A shaker's sheet-metal platform has open corners and cut edges along its two sides. This trim covers one side. Datum: the top edge of the side, at mid-length.

- The side face is flat, 266 mm long over the corners and 19 mm high. Between the corners its top 3 mm curves inward, where the sheet is bent.
- Two M3 threads, 2.8 mm deep, lie 9.5 mm below the datum and 90 mm to either side.
- A tray rests on the platform at the height of the datum and overhangs the side by 6 mm or more. The trim must stay below it.
- A fixed cover lies 28 mm below the datum.
- The platform shakes at 1.4 g, up to 13 times a second. Nothing may rattle or catch a glove.
- Wiped with alcohol and detergent.
- Two a machine: 6,000 a year.

It is a long, shallow lid, injection moulded in ABS. At 269 × 19.6 mm it reaches 1.5 mm past the sheet at both ends. Its top edge stays 0.4 mm below the tray and its lower edge hangs 1 mm below the sheet, so the side's cut edges are behind it, except for a strip at the top of the open corners. The trim's own corners are rounded to 3 mm. Past a trim of 267 mm with 3.5 mm corners, the sheet's sharp lower corners would stand out 0.4 mm, where they can catch a glove. Here they lie 0.5 mm inside, more than the 0.3 mm that the trim can shift on its screws. At the open corners the top 0.4 mm of the sheet's edge shows above the trim, which has to stay below the tray. The platform's designer is asked to have that edge deburred and broken by 0.3 mm before the platform is coated.

The depth of 4.5 mm comes from the screws. A head 2.4 mm high sits on a 2 mm floor and ends just below the surface. An M3 × 6 screw then has 4 mm left, enough to pass through the whole thread. A nylon patch on the screw keeps it from shaking loose.

The back is cored out to leave walls of about 2 mm, so the long face cools evenly. Round each screw a 9.6 mm boss reaches back to the metal, so tightening does not bend the face in. The outer edges are rounded to 2.5 mm for gloves, and the sides have 1.5° of draft.

CAD program (FreeCAD, mm):

```python
"""End cap. Lies against the platform at z = 0; x runs along the platform's side.

y points up from the line of the screws, which is THUMB_DROP below the datum.
"""

import math

import FreeCAD as App
import Part
from FreeCAD import Vector

TABLE_D = 266
TABLE_H = 19
END_T, END_H = 4.5, 19.6
END_L, END_R = TABLE_D + 3, 3  # cover the sheet's square lower corners
END_WALL, END_SCREW_Y = 2, 90
THUMB_DROP = 9.5


def rounded_rectangle(width, height, radius, y, z):
    """Wire centred on x = 0, with its low side at y."""
    x1 = width / 2 - radius
    y0, y1 = y + radius, y + height - radius
    up = Vector(0, 0, 1)
    return Part.Wire([
        Part.makeLine(Vector(-x1, y, z), Vector(x1, y, z)),
        Part.makeCircle(radius, Vector(x1, y0, z), up, 270, 360),
        Part.makeLine(Vector(x1 + radius, y0, z), Vector(x1 + radius, y1, z)),
        Part.makeCircle(radius, Vector(x1, y1, z), up, 0, 90),
        Part.makeLine(Vector(x1, y + height, z), Vector(-x1, y + height, z)),
        Part.makeCircle(radius, Vector(-x1, y1, z), up, 90, 180),
        Part.makeLine(Vector(-x1 - radius, y1, z), Vector(-x1 - radius, y0, z)),
        Part.makeCircle(radius, Vector(-x1, y0, z), up, 180, 270),
    ])


def tapered_block(width, height, radius, y, amount, taper):
    """Rounded block from z = 0 up, its sides leaning in by taper degrees."""
    d = amount * math.tan(math.radians(taper))
    bottom = rounded_rectangle(width, height, radius, y, 0)
    top = rounded_rectangle(width - 2 * d, height - 2 * d, radius - d, y + d, amount)
    return Part.makeLoft([bottom, top], True, True)


def fillet_top(shape, radius, z):
    return shape.makeFillet(radius, [e for e in shape.Edges if e.CenterOfMass.z > z - 0.01])


def end_cap_outside():
    cap = tapered_block(END_L, END_H, END_R, THUMB_DROP - TABLE_H - 1, END_T, 1.5)
    cap = fillet_top(cap, 2.5, END_T)
    for x in (-END_SCREW_Y, END_SCREW_Y):
        cap = cap.cut(Part.makeCone(3.1, 3.2, END_T - END_WALL, Vector(x, 0, END_WALL)))
        cap = cap.cut(Part.makeCylinder(1.8, END_T, Vector(x, 0, 0)))
    return cap


# cored out
depth = END_T - END_WALL
hollow = tapered_block(
    END_L - 2 * END_WALL,
    END_H - 2 * END_WALL,
    1.5,
    THUMB_DROP - TABLE_H - 1 + END_WALL,
    depth,
    1.5,
)
for x in (-END_SCREW_Y, END_SCREW_Y):
    boss = Part.makeCone(4.8, 4.8 + depth * math.tan(math.radians(1.5)), depth, Vector(x, 0, 0))
    hollow = hollow.cut(boss)
hollow = fillet_top(hollow, 0.6, depth)

result = end_cap_outside().cut(hollow)
Part.show(result)
```
